This shaft turns at 2,400 rpm and carries up to 0.09 N m from a motor's rotor to a sun gear, with a brake and an encoder magnet on its tail. Measured from the tail's end, a magnet holder of 4 bore sits at 0 to 3, a brake hub of 4 bore with a 0.5 flat at 3 to 11, bearings of 4 bore and 4 wide at 13 and 31, whose inner rings are 5.6 across, a rotor of 6 bore at 19.5 to 28.5, and the sun, 3 bore with a 0.4 flat, at 36.5 to 41.5. The maker builds 600 a year by hand, and the magnet's field must not be disturbed.

Everything here depends on the order in which parts slide on. The shaft is thickest at an 8 mm collar between rotor and front bearing. The rotor comes on from the tail and stops against it; the front bearing comes from the other end.

Shoulders 5.4 across locate both bearings and touch only their 5.6 inner rings. The journals are 4.004 for a light press, and both are ground in one holding so that the rotor runs true. The bonded seats are 0.04 under their bores, for adhesive.

Flats on the tail and on the sun's seat carry the torque. The sun's seat is the weakest place: taken as a 2.56 round, it sees 16 × 90/(π × 2.56³) = 27 MPa. Strength is no issue, so the steel is 303, which turns freely and is practically non-magnetic beside the encoder magnet.

CAD program (FreeCAD, mm):

```python
"""Rotor shaft. Origin in the middle of the tail's end."""

import FreeCAD as App
import Part
from FreeCAD import Vector

REDUCER_Z = 95
REDUCER_L = 36.5
SUN_L = 5
SUN_BORE = 3
SUN_FLAT = 0.4
MOTOR_L = 17
MOTOR_PILOT_H = 3.5
SPIGOT_H = 1.5
MOTOR_Z = REDUCER_Z - REDUCER_L - MOTOR_L
STACK_L = 8
WINDING_L = 2.5
WINDING_ROOM = 0.5
STACK_Z = MOTOR_Z + SPIGOT_H + WINDING_ROOM + WINDING_L
ROTOR_BORE = 6
ROTOR_L = 9
BOND = 0.04  # adhesive gap on a diameter
JOURNAL_FIT = 0.004
BEARING_BORE = 4
BEARING_W = 4
JOURNAL_D = BEARING_BORE + JOURNAL_FIT
FRONT_BEARING_Z, REAR_BEARING_Z = STACK_Z + STACK_L + WINDING_L + WINDING_ROOM, MOTOR_Z + SPIGOT_H - BEARING_W
RUNNING_GAP = 0.5  # at the ends of the reducer's gears and of the brake's hub
SUN_Z = MOTOR_Z + MOTOR_L + MOTOR_PILOT_H + RUNNING_GAP
SHOULDER_D, COLLAR_D, STEP_L, SHAFT_FLAT, SHAFT_EDGE, STEP_EDGE = 5.4, 8, 1, 0.5, 0.3, 0.2
CAP_T = 4
CAP_Z = MOTOR_Z - CAP_T
HUB_L = 8
HUB_Z = CAP_Z - RUNNING_GAP - HUB_L
MAGNET_T = 2.5
MAGNET_GAP = 3
STANDOFF_L = 17
PCB_T = 1.6
BOARD_Z = CAP_Z - STANDOFF_L - PCB_T
MAGNET_Z = BOARD_Z + PCB_T + MAGNET_GAP


def rims(part, d, z):
    """The circular edges of diameter d at height z."""
    return [e for e in part.Edges if isinstance(e.Curve, Part.Circle)
            and abs(2 * e.Curve.Radius - d) < 0.01 and abs(e.Curve.Center.z - z) < 0.01]


SHAFT_Z, ROTOR_Z = MAGNET_Z + MAGNET_T, STACK_Z + (STACK_L - ROTOR_L) / 2
SHAFT_STEPS = [(BEARING_BORE - BOND, REAR_BEARING_Z), (JOURNAL_D, REAR_BEARING_Z + BEARING_W), (SHOULDER_D, REAR_BEARING_Z + BEARING_W + STEP_L),
               (ROTOR_BORE - BOND, ROTOR_Z + ROTOR_L), (COLLAR_D, FRONT_BEARING_Z - STEP_L), (SHOULDER_D, FRONT_BEARING_Z),
               (JOURNAL_D, FRONT_BEARING_Z + BEARING_W), (BEARING_BORE - BOND, SUN_Z), (SUN_BORE - BOND, SUN_Z + SUN_L)]
SHAFT_FLATS = [(SHAFT_Z, HUB_Z + HUB_L, (BEARING_BORE - BOND) / 2 - SHAFT_FLAT), (SUN_Z, SUN_Z + SUN_L, (SUN_BORE - BOND) / 2 - SUN_FLAT)]

steps = []
start = SHAFT_Z
for d, end in SHAFT_STEPS:
    steps.append(Part.makeCylinder(d / 2, end - start, Vector(0, 0, start - SHAFT_Z)))
    start = end
shaft = steps[0].multiFuse(steps[1:]).removeSplitter()

ends = rims(shaft, BEARING_BORE - BOND, 0) + rims(shaft, SUN_BORE - BOND, SUN_Z + SUN_L - SHAFT_Z)
shaft = shaft.makeChamfer(SHAFT_EDGE, ends)
shaft = shaft.makeChamfer(STEP_EDGE, rims(shaft, ROTOR_BORE - BOND, SHAFT_STEPS[2][1] - SHAFT_Z))

for low, high, flat in SHAFT_FLATS:
    shaft = shaft.cut(Part.makeBox(BEARING_BORE, BEARING_BORE, high - low, Vector(flat, -BEARING_BORE / 2, low - SHAFT_Z)))

result = shaft
Part.show(result)
```
